- Sits between the two ball bearings of a small trailing wheel's hub, on a fixed axle.
- Bearings: 6205, with a 25 mm bore; the inner rings' shoulders are 33.6 mm across.
- The hub holds the outer rings against shoulders 37 mm apart, with a 45 mm bore between them.
- A screw at the axle's end clamps both inner rings against the axle's shoulder, with about 10 kN. The balls must not be loaded sideways by it, however hard it is tightened.
- The axle end is 25 mm over the whole length.
- The part stands still while the hub turns round it.
- Sealed space, but condensation is possible.
- 240 a year.

The clamp force has to pass from one inner ring to the other without going through the balls. A plain sleeve does that if it is as long as the distance between the outer rings' shoulders or a hair longer, so the length is 37 mm. That is the one size to hold closely, and it must never come out short: the screw would then draw the inner rings together and load the balls. 10 kN alone shorten the sleeve by 0.006 mm. So it gets 37 +0.05/+0.02 mm, measured over the zinc, and the hub's shoulders 37 0/-0.05 mm, which leaves the sleeve 0.02 to 0.10 mm longer. The second bearing is pressed in by both rings at once, until its inner ring meets the sleeve; its outer ring may stop that much short of its shoulder.

The outside is 32 mm. It stays within the inner rings' 33.6 mm shoulders, touches neither seals nor outer rings, and leaves 6.5 mm to the turning hub. The bore is 25.2 mm, to slip over the axle.

Small bevels inside and out leave an end face from about 26.2 to 30 mm. The bearings' inner rings have corners rounded by 1 to 1.5 mm, so they touch it only from 27 or 28 mm outward. On the narrower ring, 28 to 30 mm, 10 kN press with 110 MPa, far under the yield of S355. I turn it from bar, because both ends must be square to the bore, and zinc-plate it against condensation.

CAD program (OpenSCAD, mm):

```openscad
// Hub spacer.

$fn = 96;

AXLE_D = 32;
BALL = [25, 52, 15];
BALL_Z = [-55, -3];

outside = AXLE_D;
bore = BALL[0] + 0.2;
length = BALL_Z[1] - BALL_Z[0] - BALL[2];

outside_lead = 1;
bore_lead = 0.5;

// A turned ring centred on the origin, with a lead-in at each edge.
module spacer() {
    r = outside / 2;
    b = bore / 2;
    h = length / 2;

    rotate_extrude()
        polygon([
            [b + bore_lead, -h],
            [r - outside_lead, -h],
            [r, -h + outside_lead],
            [r, h - outside_lead],
            [r - outside_lead, h],
            [b + bore_lead, h],
            [b, h - bore_lead],
            [b, -h + bore_lead]
        ]);
}

spacer();
```
